In a robot's wrist gearbox one gear's bearing must stand deep between two gears. This piece holds it. Distances run rearward from its seat in the housing, in mm.

- Seat: in a 200 bore, with 14 free in front of it; four M5 threads on 187, at 0, 90, 180 and 270°. Behind the seat the hole is 177 across.
- Bearing 50 × 72 × 12, from 65 to 77, fixed both ways. The shaft's 55 shoulder passes behind it.
- Gears, both 142 across: one turns in front of the bearing, from 43 to 57; the other ends at 82, behind it.
- The front gear's pinion, 74 across, comes in from the rear, 104 off the axis at 135°, with teeth from 42 to 58.
- At 45° and 315°, also 104 out, two pinions end at 81, where they are 74 and 40 across; their washers, 28 across, reach forward to 78.
- Radial load 1.3 kN, in grease. 200 a year.

The bearing sits 65 mm behind the only face that can carry it, and a gear turns in between. That makes a deep cup. It is turned from thick C45 tube, so that bearing seat and locating rim are cut true to each other.

The rim is a 6 mm flange that centres in the 200 mm bore; with M5 heads it takes 11 of the 14 mm. The body is 176 mm outside, which passes the hole and clears the pinion washers by 2 mm. Bored to 150 mm, it leaves 4 mm round the front gear and a 13 mm wall, stiff for 1.3 kN.

The floor is 20 mm thick and stands 3 mm from the front gear, 2 mm from the rear one and 1 mm from the rear pinions' ends. The bearing rests on a lip with a 66 mm hole, and a circlip groove holds it from the front.

An 80 mm notch, 44 mm deep from the rear, lets the pinion through to its gear with 3 mm to spare round the teeth.

CAD program (OpenSCAD, mm):

```openscad
// Bearing cup. z runs forward along the gears' axis, and the seat in the housing is z = 168: what the brief puts d behind the seat lies at z = 168 - d.

$fn = 240;
eps = 0.01;

WIDE_PLAY = 0.12;
EDGE = 0.5;  // the chamfer on each corner

WRIST_GEAR_CENTRES = 104;
WRIST_ROLL_ANGLE = 135;
FOREARM_PILOT = [200, 8];

CUP_SEAT = 168;
CUP_D = 176;
CUP_BORE = 150;
CUP_BOLT_CIRCLE = 187;
CUP_BOLT_ANGLES = [0, 90, 180, 270];
CUP_BOLT_CLEARANCE = 5.5;
CUP_BOLT_GRIP = 6;

BEND_BEARING = [50, 72, 12];  // 6910
BEND_BEARING_AT = 91;
BEND_SHOULDER_D = 66;
BEND_CLIP = [75, 2.65];
CUP_CLIP_AT = BEND_BEARING_AT + BEND_BEARING[2];
CUP_FLOOR = [88, 108];
CUP_RIM = CUP_SEAT + CUP_BOLT_GRIP;

CUP_NOTCH_D = 80;
CUP_NOTCH_DEPTH = 44;

// The (radius, z) half section of the lathe piece.
module section() {
    body = CUP_D / 2;
    flange = (FOREARM_PILOT[0] - WIDE_PLAY) / 2;
    shoulder = BEND_SHOULDER_D / 2;
    seat = BEND_BEARING[1] / 2;
    bore = CUP_BORE / 2;

    difference() {
        polygon([
            // outside
            [body - EDGE, CUP_FLOOR[0]],
            [body, CUP_FLOOR[0] + EDGE],
            [body, CUP_SEAT],
            [flange - EDGE, CUP_SEAT],
            [flange, CUP_SEAT + EDGE],
            [flange, CUP_RIM - EDGE],
            [flange - EDGE, CUP_RIM],
            // inside
            [bore + EDGE, CUP_RIM],
            [bore, CUP_RIM - EDGE],
            [bore, CUP_FLOOR[1]],
            [seat + EDGE, CUP_FLOOR[1]],
            [seat, CUP_FLOOR[1] - EDGE],
            [seat, BEND_BEARING_AT],
            [shoulder + EDGE, BEND_BEARING_AT],
            [shoulder, BEND_BEARING_AT - EDGE],
            [shoulder, CUP_FLOOR[0] + EDGE],
            [shoulder + EDGE, CUP_FLOOR[0]]
        ]);
        // groove for the bearing's clip
        translate([0, CUP_CLIP_AT])
            square([BEND_CLIP[0] / 2, BEND_CLIP[1]]);
    }
}

module cup_notch() {
    rotate([0, 0, WRIST_ROLL_ANGLE])
        translate([WRIST_GEAR_CENTRES, 0, CUP_FLOOR[0] - eps])
            cylinder(d = CUP_NOTCH_D, h = CUP_NOTCH_DEPTH + eps);
}

module cup_holes() {
    for (angle = CUP_BOLT_ANGLES)
        rotate([0, 0, angle])
            translate([CUP_BOLT_CIRCLE / 2, 0, CUP_SEAT - 1])
                cylinder(d = CUP_BOLT_CLEARANCE, h = CUP_BOLT_GRIP + 2);
}

difference() {
    rotate_extrude() section();
    cup_notch();
    cup_holes();
}
```
